A padlock that swings against painted doors needs a soft guard round its foot. The guard sits in a groove 4.5 mm wide and 1.5 mm deep, whose lower edge is 4.2 mm above the bottom of the body. The body there measures 50 × 22.5 mm, with faces crowned to 110 mm radius, sides of 18 mm radius and the corners between them rounded to 0.8 mm, on the groove's floor too. Over the guard, the lock may measure 60 × 30 mm at most. It must go on over the finished body, stay put without other parts, and stand sun, rain and salt; 20,000 are needed a year.

The band has to stretch over the body and then grip, so it is moulded in TPE. It fills the 4.5 mm width of the groove. Its bore is 0.6 mm smaller all round than the groove's floor, which leaves it stretched by about 3% once fitted.

As moulded, the outside rises from 0.6 mm beyond the body's section at both edges to a ridge 2 mm beyond it at mid-height. Stretching the bore out to the groove's floor carries the outside out by about 0.5 mm too, so on the lock the ridge stands about 2.5 mm proud. The ridge touches the door first, and the lock measures about 55 × 27.5 mm over it, within the 60 × 30 mm allowed. The two slopes also give draft to both halves of the mould, which part along the ridge, where the line is least seen. No lip or fastener is needed, because the groove's walls hold the band up and down.

The model, in CadQuery:

```python
"""Bumper, as moulded. Z = 0 is its lower edge, which sits 4.2 mm above the bottom of the body."""

import cadquery as cq

WIDTH = 50
THICK = 22.5
FACE_R = 110
SIDE_R = 18
CORNER_R = 0.8
BUMPER_W = 4.5
BUMPER_RIDGE = 2
BUMPER_SHOULDER = 0.6
GROOVE_DEPTH, BUMPER_TIGHT = 1.5, 0.6  # the bore is moulded smaller than the groove, for 3% of stretch


def body_section(grow=0):
    """The section of the body: crowned faces and rounder sides."""
    section = cq.Sketch().slot(WIDTH - 2 * SIDE_R, 2 * (SIDE_R + grow))
    for side in (1, -1):
        section = (
            section.push([(0, side * (FACE_R - THICK / 2))])
            .circle(FACE_R + grow, mode="i")
            .reset()
        )
    return section.vertices().fillet(CORNER_R + max(grow, 0)).reset()


bumper = (
    cq.Workplane("XY")
    .placeSketch(
        *(
            body_section(proud).moved(cq.Location(cq.Vector(0, 0, z)))
            for z, proud in ((0, BUMPER_SHOULDER), (BUMPER_W / 2, BUMPER_RIDGE), (BUMPER_W, BUMPER_SHOULDER))
        )
    )
    .loft(ruled=True)
)
bore = cq.Workplane("XY").placeSketch(body_section(-GROOVE_DEPTH - BUMPER_TIGHT)).extrude(BUMPER_W)

result = bumper.cut(bore)
```
